This wheel moves the air in a hand-cranked charcoal blower. It turns at 2,900 rpm, clockwise seen from +Z, and needs a tip speed of at least 9 m/s.

Measure Z along the shaft. The 2 mm steel shaft has a 4 mm collar, whose lower face at Z -0.6 is the wheel's stop. Below it, a rolled knurl stands 0.05 mm proud. The shaft floats 0.3 mm each way.

The casing leaves a room 70 mm across, from Z -13 up to Z 4.8. A flow divider comes within 32.6 mm of the axis. From above, a bearing boss 5.4 mm across reaches down to Z 0.5; from below, another reaches up to Z -9.5. Air comes in from below through an opening of 17.5 mm radius and leaves at the rim. Keep 1 mm clear at disc and blades, float included.

Quantity: 200,000 a year.

At 2,900 rpm, 9 m/s needs a radius of 29.6 mm. I take 31 mm, which gives 9.4 m/s and stays 1.6 mm from the divider.

Twelve blades stand on one 1.5 mm disc, open toward the inlet, so a plain two-part mould releases them. They are 13.5 mm high, 1.5 mm thick at the disc and thinner at the free edge for draft. They begin at the inlet's radius, and their tips lean forward in the direction of turning. Even spacing keeps the wheel balanced.

The upper bearing boss reaches below the disc's level. The middle of the disc is therefore a hollow dome, 8.4 mm wide at its mouth, that fits over boss and collar.

Under the dome, a hub 7.5 mm long with a 1.99 mm bore is pressed over the knurl up to the collar, 0.11 mm tight at the crests. ABS is stiff enough and moulds true. The disc keeps 1.3 mm from the casing, 1.0 mm at the end of its float.

The part in CadQuery (millimetres):

```python
"""Impeller. Forward-curved blades on a disc, open toward the inlet."""

from math import cos, radians, sin
import cadquery as cq

DRAFT = 1
FLOAT = 0.3
KNURL_TIGHT = 0.01  # on the plain wire: the knurl, whose crests stand 0.05 high, is drawn smooth
SHAFT_D = 2
MAIN_Z = 0.5
SHAFT_COLLAR_W = 0.8
FAN_R, EYE_R, BLADES, BLADE, BLADE_SWEEP = 31, 18, 12, 1.5, 10
DISC_Z, DISC, BLADE_H, FAN_HUB_D, FAN_HUB_L, DOME_D = 3.5, 1.5, 13.5, 5.5, 7.5, 8.4  # the dome covers the main bearing


def polar(r, angle):
    return r * cos(radians(angle)), r * sin(radians(angle))


FAN_HUB_Z = MAIN_Z - FLOAT - SHAFT_COLLAR_W


def cone(d, z0, z1, draft=DRAFT, edge=0):
    """A boss or hole of diameter d at z0 that narrows by its draft toward z1, where its edge may be rounded."""
    boss = cq.Workplane("XY", origin=(0, 0, z0)).circle(d / 2).extrude(z1 - z0, taper=draft)
    if edge:
        boss = boss.faces("<Z" if z1 < z0 else ">Z").edges().fillet(edge)
    return boss


def rod(d, z0, z1):
    """A journal or a bore, without draft."""
    return cone(d, z0, z1, 0)


face, tip = DISC_Z - DISC, FAN_R - BLADE / 2 - 0.1
blade = (
    cq.Workplane("XY", origin=(0, 0, face))
    .moveTo(EYE_R, 0)
    .threePointArc(((EYE_R + tip) / 2, 0), polar(tip, -BLADE_SWEEP))
    .offset2D(BLADE / 2)
    .extrude(-BLADE_H, taper=0.7)
)
fan = (
    cone(2 * FAN_R, face, DISC_Z)
    .union(cone(DOME_D + 2 * DISC, face, FAN_HUB_Z - DISC, 5, edge=DISC))
    .edges(cq.selectors.BoxSelector((-DOME_D, -DOME_D, face - 0.1), (DOME_D, DOME_D, face + 0.1), boundingbox=True))
    .fillet(1)
    .union(cone(FAN_HUB_D, FAN_HUB_Z, FAN_HUB_Z - FAN_HUB_L))
)
for i in range(BLADES):
    fan = fan.union(blade.rotate((0, 0, 0), (0, 0, 1), i * 360 / BLADES))
fan = fan.cut(cone(DOME_D, DISC_Z, FAN_HUB_Z, 5, edge=0.5))
fan = fan.cut(rod(SHAFT_D - KNURL_TIGHT, FAN_HUB_Z - FAN_HUB_L, DISC_Z))

result = fan
```
